Six high-voltage insulators stand on the steel cover of an oil-filled transformer. Each needs a seal between its flange and the cover.

- The cover is flat, with a 74 mm hole.
- The insulator's flange is 106 mm across. Below it a 70 mm neck passes through the hole.
- When clamped, flange and cover are 4 mm apart.
- Round three of the insulators stands a steel ring with a 116 mm bore. The seal must not jam against it.
- Round each of the other three stand four M10 weld studs on a 123 mm circle. At the cover each has a collar 11.5 mm across and 2.5 mm high.
- Hot mineral oil up to 95 °C inside; rain and frost down to -20 °C outside.
- Oil pressure up to 0.55 bar.
- The insulators are brittle, so the seal must spread the clamping force evenly.
- 1200 a year.

The seal has to stay elastic in hot oil and fill a fixed 4 mm gap. I choose nitrile rubber sheet, 5 mm thick, which the clamp squeezes by 20%.

The outside is 106 mm, so the whole flange is supported and no rim of it hangs free. The bore is 71 mm: it slips over the 70 mm neck and is centred by it. Outside the 74 mm hole that leaves a sealing band 16 mm wide.

Rubber keeps its volume, so it must have somewhere to go. Squeezed to 4 mm and stopped by the neck, the ring grows to about 112 mm outside, which still clears the 116 mm steel ring. The collars of the weld studs reach in to 111.5 mm, so there the rubber just touches at four spots, by less than 0.5 mm, and has free room between them.

A plain flat ring can be cut on a steel-rule die, which is cheap enough for 1200 a year. A moulded section would need its own mould and gain nothing between two flat faces.

CAD program (FreeCAD, mm):

```python
"""Bushing gasket."""

import FreeCAD as App
import Part
from FreeCAD import Vector

GASKET_T = 5
BUSHING_FLANGE = 106
BUSHING_NECK = 70

outside = BUSHING_FLANGE
bore = BUSHING_NECK + 1
height = GASKET_T

disc = Part.makeCylinder(outside / 2, height)
result = disc.cut(Part.makeCylinder(bore / 2, height + 2, Vector(0, 0, -1)))

Part.show(result)
```
